This is the top module housing in a small satellite's clamped stack. Datum: centre of its underside, y toward the harness, z up.

- Stack outline 220 mm square; the lid seats at z = 42.6. The housing below has a locating rim 1 wide and 1.5 high; the lid has a groove for a similar rim.
- M5 rods from below and M4 lid screws from above, all at (±105, ±93). A rod pulls up to 430 N at launch.
- Circuit board 190 x 170, M3 screws at x = ±82, y = -90, -14 and 62, and at (0, -14).
- 25-pin D socket facing the harness at y = 90, z = 22.8, screws 47.04 apart; two M3 studs at x = ±70. The harness needs the space beyond, to x = ±92.
- Side panels: two M3 screws a side, ±99.5 from its middle, z = 35.6.
- A 5 x 40 magnet rod upright at each (±104.9, ±104.9).
- Vacuum, 10 g. Four a year.

Screws arrive from below, above and all four sides, so the corners must be solid while the middle stays light. Four a year suits milling from 6061-T6 plate, with no tool to pay for.

Walls are 2 mm. The 1.5 mm floor has 3 mm wide cross ribs that rise to 3.5 mm, and seven bosses lift the board to 6 mm. Inside corners between the walls are R9 or more, and those beside the ribs R6, so a stout cutter can reach the floor.

The rods enter M5 threads 12 mm deep from below. The lid's M4 threads, 9.5 mm deep, lie on the same axes from above, with solid metal between. The rear wall steps in to y = 90 for the harness and is thinned by 0.5 mm round the socket. A rim 1 mm wide and 1.5 mm high locates the lid; the bottom edge is stepped to enter the rim below with 0.1 mm play. The magnet seats are 5.1 mm bores that break out of the corners through a mouth narrower than the rod.

The model, in FreeCAD:

```python
"""Receiver tray."""

import math
import FreeCAD as App
import Part
from FreeCAD import Vector

STACK_H = 213
TRAY_H = STACK_H / 5
QUARTERS = (0, 90, 180, 270)
TAP_DRILL = {2.5: 2.05, 3: 2.5, 4: 3.3, 5: 4.2, 6: 5, 8: 6.8}
CLEAR = {2.5: 2.9, 3: 3.4, 4: 4.5, 5: 5.3}
TRAY, WALL, FLOOR = 220, 2, 1.5
TRAY_CHAMFER, TRAY_R = 8, 3
RECESS_X, RECESS_Y, INSIDE_R = 92, 90, 9  # recess for the harness
POST_X, POST_Y, POST_RAMP_Y, POST_R, POST_ROOT_R = 98.5, -89, -76, 6, 11
LIP_W, LIP_H, LIP_PLAY = 1, 1.5, 0.1  # stepped rim
RIB_W, RIB_TOP, RIB_R = 3, 3.5, 6
BOSS_D, BOSS_TOP = 7, 6
TIE_AT = [(sx * 105, sy * 93) for sx in (1, -1) for sy in (1, -1)]
TIE_D = 5
SIDE_TAP, TOP_TAP, TIE_TAP = 6.5, 9.5, 12  # full thread
DSUB_SCREWS = 47.04
DSUB_Z = 22.8
DSUB_WINDOW, DSUB_WINDOW_R, DSUB_HOLE = (41, 10.5), 3, 3.2
DSUB_LAND, DSUB_LAND_R, DSUB_LAND_DEPTH = (58, 17), 4, 0.5
MAGNET_SEAT = 5.1
MAGNET_IN = 1.5
PANEL_SCREW = 99.5
BUS_STANDOFFS = (-70, 70)
MODULE_X, MODULE_Y = 82, -14
MODULE_HOLES = [(x, y) for x in (-MODULE_X, MODULE_X) for y in (-76, 0, 76)] + [(0, 0)]
MODULE_BOSSES = [(x, y + MODULE_Y) for x, y in MODULE_HOLES]
UP = Vector(0, 0, 1)
DOWN = Vector(0, 0, -1)


def polar(diameter, angles):
    return [(diameter / 2 * math.cos(math.radians(a)), diameter / 2 * math.sin(math.radians(a))) for a in angles]


MAGNETS = polar(2 * ((TRAY - TRAY_CHAMFER) / math.sqrt(2) - MAGNET_IN), [a + 45 for a in QUARTERS])


def prism(corners, z, height):
    """A prism up from z, its outline given by (x, y, fillet radius) corners."""
    points = [Vector(x, y, 0) for x, y, _ in corners]
    count = len(points)
    starts, middles, ends = [], [], []
    for i, (_, _, radius) in enumerate(corners):
        back = (points[i - 1] - points[i]).normalize()
        ahead = (points[(i + 1) % count] - points[i]).normalize()
        half = back.getAngle(ahead) / 2
        reach = radius / math.tan(half)
        starts.append(points[i] + back * reach)
        middles.append(points[i] + (back + ahead).normalize() * (radius / math.sin(half) - radius))
        ends.append(points[i] + ahead * reach)
    edges = []
    for i in range(count):
        edges.append(Part.Arc(starts[i], middles[i], ends[i]).toShape())
        following = starts[(i + 1) % count]
        if (following - ends[i]).Length > 1e-6:  # neighbouring arcs may meet directly
            edges.append(Part.LineSegment(ends[i], following).toShape())
    face = Part.Face(Part.Wire(edges))
    face.translate(Vector(0, 0, z))
    return face.extrude(Vector(0, 0, height))


def both_sides(right):
    return right + [(-x, y, r) for x, y, r in reversed(right)]


def tapped(size, thread, drilled, at, into):
    """A blind thread at its major diameter, and the tap drill's hole beyond it, with its point."""
    drill = TAP_DRILL[size]
    hole = Part.makeCylinder(size / 2, thread, at, into)
    return hole.multiFuse([
        Part.makeCylinder(drill / 2, drilled, at, into),
        Part.makeCone(drill / 2, 0, 0.3 * drill, at + into * drilled, into),
    ])


def tray_outline(inset=0.0):
    h = TRAY / 2 - inset
    c = TRAY / 2 - TRAY_CHAMFER - inset * math.tan(math.radians(22.5))
    r = TRAY_R - inset
    x, y = RECESS_X + inset, RECESS_Y - inset
    return both_sides([(c, -h, r), (h, -c, r), (h, c, r), (c, h, r), (x, h, r), (x, y, INSIDE_R + inset)])


def cavity_right():
    h = TRAY / 2 - WALL
    return [(POST_X, -h, POST_ROOT_R), (POST_X, POST_Y, POST_R), (h, POST_RAMP_Y, INSIDE_R), (h, RECESS_Y - WALL, INSIDE_R)]


def tray_bays():
    """The four fields of the floor between the cross ribs."""
    h = TRAY / 2 - WALL
    boss_r = BOSS_D / 2
    # the boss on the rib runs into it with fillets: corners of the common tangents
    rise = RIB_W / 2 + RIB_R
    run = math.sqrt((boss_r + RIB_R) ** 2 - rise ** 2)
    peak = boss_r * (boss_r + RIB_R) / rise
    foot = (boss_r * (boss_r + RIB_R) - RIB_W / 2 * rise) / run
    right = cavity_right()
    bays = []
    for side, wall in ((1, right[3:]), (-1, right[2::-1])):
        rib = MODULE_Y + side * RIB_W / 2
        corners = [
            (RIB_W / 2, rib, RIB_R),
            (MODULE_X - foot, rib, RIB_R),
            (MODULE_X, MODULE_Y + side * peak, boss_r),
            (MODULE_X + foot, rib, RIB_R),
            (h, rib, RIB_R),
            *wall,
            (RIB_W / 2, wall[-1][1], RIB_R),
        ]
        bay = prism(corners, FLOOR, RIB_TOP - FLOOR)
        bays += [bay, bay.mirror(Vector(0, 0, 0), Vector(1, 0, 0))]
    return bays


def side_screws():
    """The threads for the panels' screws, in the top tray of the stack."""
    z = PANEL_SCREW + STACK_H / 2 - 4 * TRAY_H
    holes = []
    for a in QUARTERS:
        turn = App.Rotation(UP, a)
        for u in (PANEL_SCREW, -PANEL_SCREW):
            at = turn.multVec(Vector(u, -TRAY / 2, z))
            holes.append(tapped(3, SIDE_TAP, SIDE_TAP + 1, at, turn.multVec(Vector(0, 1, 0))))
    return holes


def rear_pocket(size, radius, depth):
    """A rounded rectangle sunk into the connector wall."""
    width, height = size
    box = Part.makeBox(width, depth, height, Vector(-width / 2, RECESS_Y - depth, DSUB_Z - height / 2))
    return box.makeFillet(radius, [e for e in box.Edges if abs(e.Length - depth) < 1e-6])


def rear_hole(diameter, x):
    return Part.makeCylinder(diameter / 2, WALL, Vector(x, RECESS_Y, DSUB_Z), Vector(0, -1, 0))


# walls and stepped rim
step = LIP_H + LIP_PLAY
part = prism(tray_outline(), step, TRAY_H + LIP_H - step)
part = part.fuse(prism(tray_outline(LIP_W + LIP_PLAY), 0, step))
part = part.cut(prism(tray_outline(LIP_W), TRAY_H, LIP_H))
part = part.cut(prism(both_sides(cavity_right()), RIB_TOP, TRAY_H))

# ribbed floor and bosses
part = part.cut(tray_bays())
part = part.multiFuse([Part.makeCylinder(BOSS_D / 2, BOSS_TOP, Vector(x, y, 0)) for x, y in MODULE_BOSSES])
part = part.removeSplitter()
part = part.cut([Part.makeCylinder(3 / 2, BOSS_TOP, Vector(x, y, 0)) for x, y in MODULE_BOSSES])

# they break out of the corners, with a mouth narrower than the rod
part = part.cut([Part.makeCylinder(MAGNET_SEAT / 2, TRAY_H + LIP_H, Vector(x, y, 0)) for x, y in MAGNETS])
part = part.cut(side_screws())

# connector wall
part = part.cut(rear_pocket(DSUB_LAND, DSUB_LAND_R, DSUB_LAND_DEPTH))
part = part.cut(rear_pocket(DSUB_WINDOW, DSUB_WINDOW_R, WALL))
part = part.cut([rear_hole(DSUB_HOLE, x) for x in (-DSUB_SCREWS / 2, DSUB_SCREWS / 2)])
part = part.cut([rear_hole(CLEAR[3], x) for x in BUS_STANDOFFS])

# ties from below and from above
part = part.cut([tapped(TIE_D, TIE_TAP, TIE_TAP + 2.5, Vector(x, y, 0), UP) for x, y in TIE_AT])
part = part.cut([tapped(4, TOP_TAP, TOP_TAP + 2, Vector(x, y, TRAY_H), DOWN) for x, y in TIE_AT])

result = part.removeSplitter()
Part.show(result)
```
